This cap shuts a stainless slug into a small plastic barrel on a pool cleaner's wheel. Depths count from the barrel's rim.

The barrel is 20.7 mm across at the rim. Its bore is 16.55 mm there, narrows to 16.2 mm at the bottom, and is 15.6 mm deep. Two opposite windows, 5.5 mm wide, run from 1.45 to 3.55 mm deep. The slug is 16 mm across and 12 mm long, sawn, so it may come out a little long. It weighs 19 g and is shaken several times a second.

What is asked:
- The cap goes on by hand and stays on.
- The slug has little room to rattle.
- Nothing sharp may touch the pool's lining.
- It need not be tight, for the slug doesn't rust.
- Sun and chlorinated water.
- 30,000 a year.

With no seal to make, a snap is enough, and the barrel's windows offer the place for it. Polypropylene bends far enough for the barbs to pass the rim.

A ring-shaped plug of 16.4 mm enters the bore. It is hollow, with a wall of about 1.5 mm, so it can give as the barbs go in. Two barbs, 5 mm wide, stand 0.6 mm proud and slope toward the tip. Their square backs lie 1.5 mm below the rim, just behind the windows' upper edge. The slug's 0.19 N is little for them, even when shaken.

The plug is 3.15 mm long. With a 12 mm slug that leaves 0.45 mm: enough for a slug sawn long, and not much to rattle in.

The lid is 2.2 mm thick, flush with the barrel's rim, and rounded by 1.6 mm at its outer edge to spare the lining.

The mould parts at the face that meets the barrel; two small slides form the backs of the barbs.

CAD program (FreeCAD, mm):

```python
"""Weight cap. Its barbs snap into the barrel's windows. It needn't be tight: the ballast is stainless."""

import FreeCAD as App
import Part
from FreeCAD import Vector

BARREL_R, BARREL_HALF, BARREL_T = 10.5, 10, 2.2
BALLAST_D, BALLAST_L = 16, 12
PLUG_BARB, PLUG_BARB_W, PLUG_CATCH = 0.6, 5, 1.5  # two barbs keep the cap in the barrel
BARREL_RIM = BARREL_HALF - BARREL_T
BARREL_BORE_R = BALLAST_D / 2 + 0.28


def turned(*points):
    """A solid of revolution about z through (radius, z) points."""
    corners = [Vector(0, r, z) for r, z in points]
    face = Part.Face(Part.makePolygon(corners + corners[:1]))
    return face.revolve(Vector(0, 0, 0), Vector(0, 0, 1), 360)


plug = BARREL_BORE_R - 0.08
depth = 2 * BARREL_RIM - BALLAST_L - 0.45  # room for a slug that is sawn long
barbs = turned((plug - 1, -depth), (plug - 0.3, -depth), (plug + PLUG_BARB, -PLUG_CATCH - 0.3), (plug + PLUG_BARB, -PLUG_CATCH), (plug - 1, -PLUG_CATCH))
barbs = barbs.common(Part.makeBox(2 * BARREL_R, PLUG_BARB_W, 2 * depth, Vector(-BARREL_R, -PLUG_BARB_W / 2, -depth)))

cap = turned((0, 0), (plug - 1.5, 0), (plug - 1.4, -depth), (plug - 0.15, -depth), (plug, 0), (BARREL_R - 0.15, 0), (BARREL_R - 0.2, BARREL_T), (0, BARREL_T))
top_edges = [e for e in cap.Edges if isinstance(e.Curve, Part.Circle) and e.CenterOfMass.z > BARREL_T - 0.01]
cap = cap.makeFillet(1.6, top_edges)
cap = cap.fuse(barbs).removeSplitter()

result = cap
Part.show(result)
```
